Please design the end piece that turns a length of PVC pipe into a driven brush roller. Each robot has two rollers, so we need 40,000 a year.

The pipe is 63 mm outside with a 4.7 mm wall. Measure outward from its sawn end. An axle block presents a flange, 54 mm across, at 9.2 mm and a tongue, 48 × 18 mm, that reaches back to 2.6 mm. The blocks are already in place at both ends, so the roller must slide onto the tongues sideways. A 4.8 mm thread-forming screw then comes along the axis, with its tip 7.9 mm inside the pipe.

A rubber sleeve is stretched over pipe and end piece as far as 8.6 mm, and nothing may stand proud beneath it. A notch 19 mm wide runs right across the sleeve's end, from 2.3 mm outward, and lets the tongue through. The drive gives 4.3 N m at most. The roller works under water and must fill and drain.

Gluing to PVC pipe is simplest with the same plastic, so the cap is moulded in PVC. A spigot 14 mm long and 53.4 mm across enters the nominal bore of 53.6 mm. But 4.7 mm is the least wall of such pressure pipe, and up to 0.7 mm more is allowed, so the bore can be as small as 52.2 mm and the spigot up to 1.2 mm too big for it. The pipe's designer is therefore asked to have each end bored out to 53.6 mm, 15 mm deep, before the cap is glued in. That leaves the pipe a wall of 4.7 mm there, and gives the spigot 0.2 mm of room for glue. A relief at its root clears the pipe's edge and takes spare glue.

The tongue carries the torque: at 4.3 N m over its 48 mm length, the end forces are only about 90 N. Its slot runs right across the cap, so the roller can slide on sideways. The slot is 18.3 mm wide at the bottom and opens outward by 1° a side for the mould.

A central boss gives the screw about 10 mm of engagement, its point included. Pockets beside the slot keep the section from becoming a thick lump, and an 8 mm hole in each lets water in and out. The gate sits on a small flat in the rim, which keeps its scar below the sleeve.

The model, in build123d:

```python
"""Roller cap. Glued into the pipe, whose ends are bored out to 53.6; its slot takes the axle block's tongue.
z runs outward along the axle from the middle of the roller; the pipe's sawn end lies at z = 141.4"""

import math
from build123d import *

DRAFT = 1
FINE_DRAFT = 0.6
ROOT_R = 0.8  # at the root of a rib or boss; inside corners between walls take half the wall
PILOT = {2.9: 2.3, 3.5: 2.8, 4.2: 3.3, 4.8: 3.8}  # cored holes for thread-forming screws
TUBE_D = 63
TUBE_WALL = 4.7
TUBE_Y = 141.4
CAP_Y = 144
CAP_FLAT = 30
TONGUE = (52, 18)
TONGUE_R = 1
BLOCK_Y = 150.6
CUT = Mode.SUBTRACT
SIDES = (-1, 1)


def poly(points, r=0):
    """A polygon; a point's third number is its own corner radius."""
    corners, edges, ends = [Vector(*p[:2]) for p in points], [], []
    for k, (point, corner) in enumerate(zip(points, corners)):
        radius = point[2] if len(point) > 2 else r
        a, b = (corners[k - 1] - corner).normalized(), (corners[(k + 1) % len(corners)] - corner).normalized()
        half = math.acos(max(-1, min(a.dot(b), 1))) / 2
        reach = radius / math.tan(half)
        ends.append((corner + a * reach, corner + b * reach))
        if radius:
            edges.append(Edge.make_three_point_arc(ends[k][0], corner + (a + b).normalized() * (radius / math.sin(half) - radius), ends[k][1]))
    edges += [Edge.make_line(ends[k - 1][1], ends[k][0]) for k in range(len(ends))]
    face = Face(Wire(edges))
    return face if face.normal_at().Z > 0 else -face


def rect(u0, u1, v0, v1, r=0):
    return poly([(u0, v0), (u1, v0), (u1, v1), (u0, v1)], r)


def disc(u, v, d):
    return Face(Wire.make_circle(d / 2, Plane((u, v, 0))))


def prism(axis, outline, start, end, draft=0):
    """The outline drawn from start to end along the axis; draft narrows it on the way."""
    plane, way = {"x": (Plane.YZ, 1), "y": (Plane.XZ, -1), "z": (Plane.XY, 1)}[axis]
    run = Vector(0, 0, (end - start) * way)
    solid = Solid.extrude(outline, run)
    if draft:
        walls = [f for f in solid.faces() if abs(f.normal_at().Z) < 0.5]
        solid = solid.draft(walls, Plane((0, 0, 0), z_dir=run), draft)
    return solid.moved(plane.offset(start * way).location)


def pocket(axis, outline, start, end, draft=FINE_DRAFT):
    add(prism(axis, outline, start, end, draft), mode=CUT)


def pins(axis, places, d, start, end, draft=0):
    return [prism(axis, disc(*p, d), start, end, draft) for p in places]


def bosses(axis, places, d, start, end, draft=FINE_DRAFT):
    add(pins(axis, places, d, start, end, draft))


def holes(axis, places, d, start, end, draft=0):
    add(pins(axis, places, d, start, end, draft), mode=CUT)


def pilots(axis, places, screw, mouth, end):
    """Tapered pins for the holes of thread-forming screws."""
    return pins(axis, places, PILOT[screw] + 0.1, mouth, end, FINE_DRAFT)


def screw_holes(axis, places, screw, mouth, end):
    add(pilots(axis, places, screw, mouth, end), mode=CUT)


def turned(points, r=0):
    """A profile in (radius, z), revolved about z."""
    return Solid.revolve(poly(points, r).moved(Plane.XZ.location), 360, Axis.Z)


def sharp_edges(solid, inside=True, among=None):
    """The edges at which a solid's faces meet in a sharp inside corner, or else in an outside one."""
    meeting, sharp = {}, []
    for face in solid.faces():
        for edge in face.edges():
            meeting.setdefault(edge, []).append((face, edge))
    for (first, edge), (second, _) in [pair for edge, pair in meeting.items() if len(pair) == 2 and (among is None or edge in among)]:
        middle = edge.position_at(0.5)
        a, b = first.normal_at(middle), second.normal_at(middle)
        if a.dot(b) < 0.8 and (a.cross(edge.tangent_at(0.5)).dot(b) > 0) == inside:
            sharp.append(edge)
    return ShapeList(sharp)


def round_last(piece, r=ROOT_R, below=math.inf):
    """Rounds the inside corners that the piece's last feature has made, up to that height."""
    fillet([e for e in sharp_edges(piece.part, among=set(piece.edges(Select.LAST))) if e.center().Z < below], r)


def slope(degrees):
    return math.tan(math.radians(degrees))


def mirrored(points):
    return points + [(-p[0], *p[1:]) for p in points[::-1]]


r, bore, floor, face, half = TUBE_D / 2, TUBE_D / 2 - TUBE_WALL - 0.12, TUBE_Y, BLOCK_Y - 0.3, TONGUE[1] / 2 + 0.15
relief = [(bore + 3, floor), (bore, floor + 1.2, 1)]  # it rounds the spigot's root clear of the pipe's edge, and takes up spare glue
with BuildPart() as cap:
    add(turned([(0, face), (r - 0.15, face), (r, floor), *relief, (bore - 0.14, floor - 13), (bore - 0.7, floor - 14), (bore - 2.3, floor - 14), (bore - 2.6, floor, 1.3), (0, floor)]))
    pocket("x", poly(mirrored([(half, CAP_Y, TONGUE_R), (half + 10 * slope(DRAFT), CAP_Y + 10)])), -TUBE_D, TUBE_D, 0)
    for s in SIDES:
        pocket("z", (disc(0, 0, TUBE_D - 5) & rect(-r, r, s * (half + 2.5), s * r)).face(), face, CAP_Y)
        round_last(cap, 1.2)
    pocket("z", rect(CAP_FLAT, r + 1, -r, r), floor, face, -DRAFT)  # a flat keeps the gate's scar off the sleeve
    bosses("z", [(0, 0)], 10, floor, floor - 11)
    round_last(cap, 1.3)
    screw_holes("z", [(0, 0)], 4.8, CAP_Y, floor - 11)
    holes("z", [(0, s * 17.5) for s in SIDES], 8, floor, CAP_Y)  # the pipe floods and drains

result = cap.part
```
